The stern of our driverless forklift needs a removable cover over drive and hydraulics. Heights are from the floor, y is aft from the load axle and x from the centreline.

It stands above a steel skirt that ends at 300 mm and is flat astern at y = 1,242 out to x = ±240, then slants forward at 21°. At the sides it meets steel flanks at x = ±440. Their stern edge bows at 5 m radius, furthest aft at y = 1,000, 350 mm up. Their top edge bows at 1.75 m radius, highest at y = 860, 1,116 mm up, with a 70 mm corner between, and another where the stern edge runs into the skirt's top. Ahead, another cover begins at y = 866, with its roof at about 1,165 mm.

M8 threads wait at x = ±150, 370 mm up, in a face at y = 1,222. Magnets on the deck hold the top through separate brackets. Inside, ballast reaches y = 1,190 up to 400 mm, and y = 1,115 up to 880 mm; its tie rods end at 916 mm. It only has to stand knocks. 300 a year.

A curved cover of about 0.9 × 0.9 m at 300 a year suits vacuum forming: one mould, one sheet, no welds. ABS forms well, takes paint and survives knocks. The wall is 3.8 mm.

The stern follows the skirt's flat and its 21° slants, and bows at 2.25 m radius from the side. The recess's walls have 3° of draft, so it comes off the mould. A panel sunk 20 mm, from 485 mm up and over the roof, stiffens the largest flat area, which would otherwise drum. Its rim is rounded to 12 mm and the shoulders to 50 mm, so the sheet isn't drawn thin at sharp edges.

After forming, the edges are routed 2 mm clear of skirt and flanks, which hides the scatter of the sheet. Two 9 mm holes sit in dimples that reach in to the threaded face at y = 1,222, so the screws pull plastic onto steel and their heads are sunk.

CAD program (CadQuery, mm):

```python
"""Hood. Here y points forward from the load axle, so places aft of it are negative."""

import math
import cadquery as cq

CLEAR = {3: 3.4, 4: 4.5, 5: 5.5, 6: 6.6, 8: 9, 10: 11, 12: 13.5, 16: 17.5, 20: 22}  # ISO 273
FLOOR_Z = 55
FLOOR_T = 25
SOLE_Z = FLOOR_Z + FLOOR_T
BODY_X = 440
SKIRT_Z = 300
STERN_Y = -1242
CREASE_X = 240
FACET = 21
FLANK_Y, FLANK_BOW, FLANK_BOW_Z, FLANK_TOP, FLANK_TOP_BOW, FLANK_R = -1000, 5000, 350, (-860, 1116), 1750, 70
HOOD_T = 3.8
SEAM_Y = -868
SEAM = 2
DRAFT = 3
HOOD_Y, HOOD_BOW, HOOD_X, HOOD_CORNER_R, CREASE_R = -1238, 2250, 430, 100, 80
HOOD_TOP, ROOF_BOW, SHOULDER_R = (-800, 1166), 2500, 50
RECESS, RECESS_Z, RECESS_X, RECESS_FLARE, RECESS_R = 20, 485, 208, 4, 32
BROW_R, LIP_R, ROOT_R = 50, 12, 6
HOOD_SCREWS, HOOD_SEAT_Y, DIMPLE_D = [(-150, 370), (150, 370)], -1226, 22


def tan(angle):
    return math.tan(math.radians(angle))


def both(half):
    """A whole outline from its right half."""
    return [*half, *((-u, *rest) for u, *rest in reversed(half))]


def near(u, v):
    return cq.selectors.NearestToPointSelector((u, v, 0))


def outline(corners, inset=0):
    """A sketch through corners (u, v) or (u, v, radius); the rounded corners are convex."""
    wire = cq.Wire.makePolygon([cq.Vector(c[0], c[1], 0) for c in corners], close=True)
    if inset:
        wire = wire.offset2D(-inset, "intersection")[0]
    sketch = cq.Sketch().face(wire)
    for u, v, radius in (c for c in corners if len(c) > 2):
        sketch = sketch.reset().vertices(near(u, v)).fillet(radius - inset)
    return sketch.reset()


def across(sketch, reach):
    """A side view extruded over the width, reach to either side."""
    return cq.Workplane("YZ", origin=(-reach, 0, 0)).placeSketch(sketch).extrude(2 * reach)


def aft(y, z):
    """The space aft of y and above z."""
    return cq.Workplane("XY").box(4 * BODY_X, 1000, 2000, centered=(True, False, False)).translate((0, y - 1000, z))


def flank_outline(grow=0):
    """The steel flank from the side; the hood is trimmed to it."""
    return (
        cq.Sketch()
        .push([(FLANK_Y + FLANK_BOW, FLANK_BOW_Z)])
        .circle(FLANK_BOW + grow)
        .push([(FLANK_TOP[0], FLANK_TOP[1] - FLANK_TOP_BOW)])
        .circle(FLANK_TOP_BOW + grow, mode="i")
        .reset()
        .polygon([
            (STERN_Y - 10, SOLE_Z),
            (SEAM_Y, SOLE_Z),
            (SEAM_Y, SKIRT_Z + grow),
            (STERN_Y - 10, SKIRT_Z + grow),
            (STERN_Y - 10, SOLE_Z),
        ])
        .reset()
        .clean()
        .vertices(near(*FLANK_TOP))
        .fillet(FLANK_R + grow)
        .reset()
        .vertices(near(FLANK_Y, SKIRT_Z))
        .fillet(FLANK_R - grow)
        .reset()
    )


def roof_outline(drop, brow, inset):
    """The hood from the side, drop under its roof line."""
    sketch = cq.Sketch().push([(HOOD_TOP[0], HOOD_TOP[1] - ROOF_BOW)]).circle(ROOF_BOW - drop - inset)
    if brow:
        sketch = (
            sketch.push([(HOOD_Y + HOOD_BOW, SKIRT_Z)])
            .circle(HOOD_BOW - drop - inset, mode="i")
            .reset()
            .vertices(near(HOOD_Y, HOOD_TOP[1]))
            .fillet(brow - inset)
        )
    return sketch.reset()


def sink(form, walls, floor, inset):
    """Sinks the recessed panel, and blends its rim and its root."""
    skin = form
    form = form.cut(walls.cut(floor))
    for other, radius in ((skin, LIP_R - inset), (floor, ROOT_R + inset)):
        shells = walls.shells().val(), other.shells().val()

        def shared(edge):
            middle = cq.Vertex.makeVertex(*edge.positionAt(0.5).toTuple())
            return edge.Length() > RECESS + 5 and all(s.distance(middle) < 0.01 for s in shells)

        form = form.edges().filter(shared).fillet(radius)
    return form


def dimple(form, x, z, inset, flare):
    """A flared well that sinks a screw head."""
    seat = cq.Vector(x, HOOD_SEAT_Y, z)
    r = DIMPLE_D / 2 + inset * tan(45 - flare / 2)
    profile = cq.Sketch().polygon([
        (0, -inset),
        (r, -inset),
        (r + 14 * tan(flare), 14 - inset),
        (0, 14 - inset),
        (0, -inset),
    ]).reset().vertices(near(r, -inset)).fillet(4 + inset).reset()
    well = (
        cq.Workplane(cq.Plane(origin=seat, xDir=(1, 0, 1), normal=(1, 0, -1)))
        .placeSketch(profile)
        .revolve(360, (0, 0, 0), (0, 1, 0))
    )
    return (
        form.cut(well)
        .edges("%BSPLINE")
        .filter(lambda e: (e.Center() - seat).Length < DIMPLE_D)
        .fillet(ROOT_R - inset)
    )


def hood_form(inset=0):
    """The hood as a solid, inset from its outer face; it runs on past its trimmed edges."""
    reach, corner_y = 520, HOOD_Y + (HOOD_X - CREASE_X) * tan(FACET)
    stern = both([(CREASE_X, HOOD_Y, CREASE_R), (HOOD_X, corner_y, HOOD_CORNER_R), (HOOD_X + reach * tan(DRAFT), corner_y + reach)])
    bow_y = HOOD_Y + HOOD_BOW
    panel = both([(RECESS_X, RECESS_Z, RECESS_R), (RECESS_X + 800 * tan(RECESS_FLARE), RECESS_Z + 800)])
    walls = (
        cq.Workplane(cq.Plane(origin=(0, HOOD_Y, 0), xDir=(-1, 0, 0), normal=(0, 1, 0)))
        .placeSketch(outline(panel, -inset))
        .extrude(reach, taper=DRAFT)
    )
    floor = across(roof_outline(RECESS, BROW_R, inset), BODY_X)
    form = (
        cq.Workplane("XY", origin=(0, 0, SKIRT_Z))
        .placeSketch(outline(stern, inset))
        .revolve(32, (0, bow_y, 0), (-1, bow_y, 0))
        .rotate((0, bow_y, SKIRT_Z), (-1, bow_y, SKIRT_Z), -3)
        .intersect(across(roof_outline(0, 0, inset), 2 * BODY_X))
        .intersect(aft(SEAM_Y + 20 + inset, SKIRT_Z - 20 - inset))
    )
    form = form.faces(">Z").edges("not >Y").fillet(SHOULDER_R - inset)
    form = sink(form, walls, floor, inset)
    for x, z in HOOD_SCREWS:
        form = dimple(form, x, z, inset, 20)
    return form


outside, inside = hood_form(), hood_form(HOOD_T)
screws = (
    cq.Workplane("XZ", origin=(0, HOOD_SEAT_Y, 0))
    .pushPoints(HOOD_SCREWS)
    .circle(CLEAR[8] / 2)
    .extrude(-2 * HOOD_T)
)
hood = (
    outside.intersect(aft(SEAM_Y, SKIRT_Z + SEAM))
    .cut(inside)
    .cut(across(flank_outline(SEAM), 2 * BODY_X))
    .cut(screws)
)

result = hood
```
